A 26-pole D-sub connector is mounted behind the panel of an IP54 drive unit. Its flange needs a seal. Positions are from the connector's centre.
- Connector: flange 12.5 x 39.1 mm. A D-shaped nose, 7.9 x 25.6 mm with flanks at 10° and corners of 2.5 mm radius, passes forward through the panel.
- Two 4-40 screws (2.84 mm) draw flange and panel together, at ±16.65 mm along the long axis.
- Panel: the opening is 1.1 mm larger than the nose all round. The milled seat behind it is 17.6 x 43.6 mm with 3 mm corner radii.
- When tightened, the flange stands 0.4 mm from the panel.
- Surroundings: 5 to 40 °C, splashing water, case up to about 65 °C.
- Quantity: 10,000 a year.

Here the flange is small and a screw sits close to each end of the opening, so solid rubber can be clamped evenly. Nitrile sheet 0.5 mm thick is squeezed to 0.4 mm, or 20%. It is die cut, since the part is flat and of one thickness.

The outline is 17 x 43 mm with 3 mm corners. It fills the milled seat with 0.3 mm to spare on each side, so the seat locates it during assembly.

The inner cut follows the D of the nose at 0.3 mm. It thus covers the wider gap in the panel and keeps the most rubber under the flange, which overlaps the panel by only 1.2 mm along its long sides. Two 3.2 mm holes pass the screws.

CAD program (CadQuery, mm):

```python
"""Remote gasket."""

import math

import cadquery as cq

GASKET_T = 0.5
DSUB_POSTS = 33.3
DSUB_NOSE = (7.9, 25.6, 2.5)
DSUB_PLAY = 0.3
DSUB_RECESS = (17, 43, 3)
DSUB_EARS = [(0, s * DSUB_POSTS / 2) for s in (-1, 1)]
BOARD_HOLE = 3.2


def d_shape(height, grow=0):
    """The D-sub's nose, with flanks at 10 degrees."""
    width, length, radius = DSUB_NOSE
    x = width / 2
    long_y = length / 2
    short_y = long_y - width * math.tan(math.radians(10))
    nose = cq.Workplane("XY").polyline(
        [(x, -long_y), (x, long_y), (-x, short_y), (-x, -short_y)]
    ).close()
    if grow:
        nose = nose.offset2D(grow, "intersection")
    return nose.extrude(height).edges("|Z").fillet(radius + grow)


gasket = (
    cq.Workplane("XY")
    .box(DSUB_RECESS[0], DSUB_RECESS[1], GASKET_T, centered=(True, True, False))
    .edges("|Z")
    .fillet(DSUB_RECESS[2])
    .cut(d_shape(GASKET_T, DSUB_PLAY))
    .cut(
        cq.Workplane("XY")
        .pushPoints(DSUB_EARS)
        .circle(BOARD_HOLE / 2)
        .extrude(GASKET_T)
    )
)

result = gasket
```
